- Closes the top of a driving base and passes the cabinet's load on to it.
- Datum: base centre, z from the ground. Top face at z 200, flush with the skirts; the columns under it end at z 190.
- Columns with M8 threads at (±240, ±195) and (±100, ±195). On the outer four stand 40 mm posts, whose screws run through into the columns.
- The skirts leave an opening of 690 × 460 mm.
- A cable grommet for a 32 mm hole at (−195, 195).
- Scanners look across the top, at z 205 and above.
- Load: 300 kg through the posts, and 450 N sideways in braking.
- Number: 200 a year.

The posts stand straight over the columns, so the plate is squeezed there rather than bent. Its other task is to tie the eight column heads together against braking.

I fill the 10 mm height with one laser-cut plate of S235, powder coated. It measures 688 × 458 mm, 1 mm clear of the skirts on each side. The outer four holes are plain, 9 mm, for the post screws.

The inner four are countersunk for M8, because a cap head would stand 8 mm up into the scanners' view. The countersink takes about 4.5 mm and leaves 5.5 mm of plate under it. At 25 kg the cover is heavy, but the weight lies low, where it steadies the robot.

The model, in FreeCAD:

```python
"""Base cover. z = 0 is its underside, 190 above the ground."""

import FreeCAD as App
import Part
from FreeCAD import Vector

CLEAR = {2: 2.4, 3: 3.4, 4: 4.5, 5: 5.5, 6: 6.6, 8: 9}
SINK = 2.24  # ISO 10642: head over thread diameter
COVER_L, COVER_W, COVER_T = 690, 460, 10
PILLAR_Y = 195
POST_X = 240
COVER_SCREW_X = 100
RISER_AT, RISER_D = (-195, 195), 32  # cable way from base to cabinet


def grid(dx, dy, z=0):
    return [Vector(x, y, z) for x in sorted({-dx / 2, dx / 2}) for y in sorted({-dy / 2, dy / 2})]


def sunk_hole(m, depth):
    """The room of a countersunk screw, below z = 0."""
    neck_z = (CLEAR[m] - SINK * m) / 2
    head = Part.makeCone(CLEAR[m] / 2, (SINK * m + 1) / 2, 0.5 - neck_z, Vector(0, 0, neck_z))
    shank = Part.makeCylinder(CLEAR[m] / 2, depth + neck_z, Vector(0, 0, -depth))
    return head.fuse(shank)


cover = Part.makeBox(COVER_L - 2, COVER_W - 2, COVER_T, Vector(-(COVER_L - 2) / 2, -(COVER_W - 2) / 2, 0))
cover = cover.makeFillet(3, [e for e in cover.Edges if e.BoundBox.ZLength > COVER_T / 2])

holes = [Part.makeCylinder(CLEAR[8] / 2, COVER_T, p) for p in grid(2 * POST_X, 2 * PILLAR_Y)]
holes.append(Part.makeCylinder(RISER_D / 2, COVER_T, Vector(*RISER_AT, 0)))
holes += [sunk_hole(8, COVER_T).translated(p) for p in grid(2 * COVER_SCREW_X, 2 * PILLAR_Y, COVER_T)]
cover = cover.cut(holes).removeSplitter()

result = cover
Part.show(result)
```
